Two bridge columns are each screwed to the side of an aluminium base rail, and the rail's T-slots need something for the screws to bite into: four per machine, 800 a year. The slot's mouth is 6.6 mm wide, its lips are 3 mm thick, and the space behind them is 12.6 mm wide and 7 mm deep. Each column puts two M6 screws into a slot, 66 mm apart, which reach 9 mm in from the rail's face and are tightened to about 5 kN each. The piece goes in from the end of the slot before the base is closed, must not turn as the screws are driven, and stays there for the machine's life.

One bar for both screws fixes their spacing and cannot turn, where two loose nuts would have to be found separately. S235 steel takes an M6 thread at full preload better than the rail's aluminium would.

It is laser-cut from 6 mm plate, 90 x 12 mm, then tapped M6 at 66 mm. The screws reach 9 mm in, and 3 mm of that is lip, so they fill the 6 mm of thread exactly. That is six pitches. In the slot the bar has 0.6 mm of play in width and 1 mm in depth, so it slides easily even with a zinc coat.

Each lip is overlapped by 2.7 mm. Two screws at 5 kN press with 10,000 / (2 x 2.7 x 90) = 21 MPa on average on the aluminium, which it bears without marking. Corners have a 1 mm radius to help the bar into the slot.

CAD program (OpenSCAD, mm):

```openscad
// Nut bar.

$fn = 96;

NUT_BAR_T = 6;
COLUMN_D = 100;
COLUMN_SLOT = 17;

module rect(size, radius) {
    offset(r = radius)
        square([size[0] - 2 * radius, size[1] - 2 * radius], center = true);
}

translate([-NUT_BAR_T, 0, 0])
    rotate([90, 0, 90])
        linear_extrude(height = NUT_BAR_T)
            difference() {
                rect([2 * (COLUMN_D / 2 - 5), 12], 1);
                for (side = [-1, 1])
                    translate([side * (COLUMN_D / 2 - COLUMN_SLOT), 0])
                        circle(d = 6);
            }
```
